- Purpose: tows the squeegee beam of a floor scrubber and lets it swing in bends.
- Datum: the upright 10 mm swing pin; distances are rearward and to each side.
- A second 10 mm pin, fixed 84 mm behind the first, must stop the swing at 10 degrees each way.
- The arm lies on a 22 mm flange round each pin, and the pins' 15 mm heads hold it down.
- The arm swings between two cheeks 116 mm apart that reach 100 mm back.
- The beam lies under the arm's rear end. Two M8 hand knobs hold it, 188 mm back and 70 mm to each side. If the beam catches on something, it must pull off rearward.
- A 38 mm suction hose stands on the beam, 191 mm back, in the middle.
- Castor brackets begin 96 mm to each side.
- Load: 3 kg of squeegee hangs from it when raised, with jolts of three times that.
- Dirty water and detergent. 300 a year.

Three things happen in one plane here: swinging, stopping and letting go. A flat plate does them all with cut-outs, so I laser-cut it from 6 mm stainless 304 and ream only the hole for the swing pin.

A curved slot, 10.3 mm wide at 84 mm radius, runs over the fixed pin and ends the swing at 10 degrees. The arm is 76 mm wide there. Swung fully, its edge comes to about 56 mm at the end of the cheeks, which stand at 58 mm.

At the rear it widens into two prongs, out to 90 mm each side, short of the castor brackets. Their 9 mm slots are open to the rear, so the knobs clamp the beam but a snag drags it out. The 52 mm gap between the prongs leaves room for the hose.

A jolt bends the slotted section most. The slot runs across the arm and leaves 36.5 mm of its width: 90 N x 104 mm over 36.5 x 6² / 6 = 219 mm³ gives 43 MPa.

The part in CadQuery (millimetres):

```python
"""Trailing arm. The beam's knobs sit in open slots, so that it pulls free on impact, castors and all.
The swing pin stands at x = 200, y = 0; x runs rearward, and the arm's underside is at z = 45."""

import math

import cadquery as cq

CLEAR = {3: 3.4, 4: 4.5, 5: 5.5, 6: 6.6, 8: 9}        # clearance hole for each screw
PIN_D = 10
SWING_X = 200
SWING = 10
STOP_PIN_R = 84
BEAM_TOP = 45
ARM_T = 6
PORT_X = 391
KNOB_AT = (388, 70)
SIDES = (-1, 1)


def swung(radius, angle, ahead=0):
    """Point at a radius and angle about the swing pin, moved ahead along the tangent."""
    a = math.radians(angle)
    return (SWING_X + radius * math.cos(a) - ahead * math.sin(a), radius * math.sin(a) + ahead * math.cos(a))


knob_x, knob_y = KNOB_AT
half = [(SWING_X - 18, 18), (SWING_X + 50, 38), (335, 38), (368, knob_y + 20), (knob_x + 16, knob_y + 20), (knob_x + 16, 26), (PORT_X - 26, 26)]
part = (
    cq.Workplane("XY", origin=(0, 0, BEAM_TOP))
    .polyline([(x, -y) for x, y in half] + half[::-1])
    .close()
    .extrude(ARM_T)
    .edges("|Z")
    .fillet(5)
)

# open slots for the knobs
part = (
    part.pushPoints([(knob_x + 12, s * knob_y) for s in SIDES])
    .slot2D(24 + CLEAR[8], CLEAR[8])
    .cutBlind(ARM_T)
)

# curved slot for the stop pin
slot_r = (PIN_D + 0.3) / 2
inner, outer = STOP_PIN_R - slot_r, STOP_PIN_R + slot_r
part = (
    part.moveTo(*swung(outer, -SWING))
    .threePointArc(swung(outer, 0), swung(outer, SWING))
    .threePointArc(swung(STOP_PIN_R, SWING, slot_r), swung(inner, SWING))
    .threePointArc(swung(inner, 0), swung(inner, -SWING))
    .threePointArc(swung(STOP_PIN_R, -SWING, -slot_r), swung(outer, -SWING))
    .close()
    .cutBlind(ARM_T)
)

# swing pin
part = part.pushPoints([(SWING_X, 0)]).circle(PIN_D / 2).cutBlind(ARM_T)

result = part
```
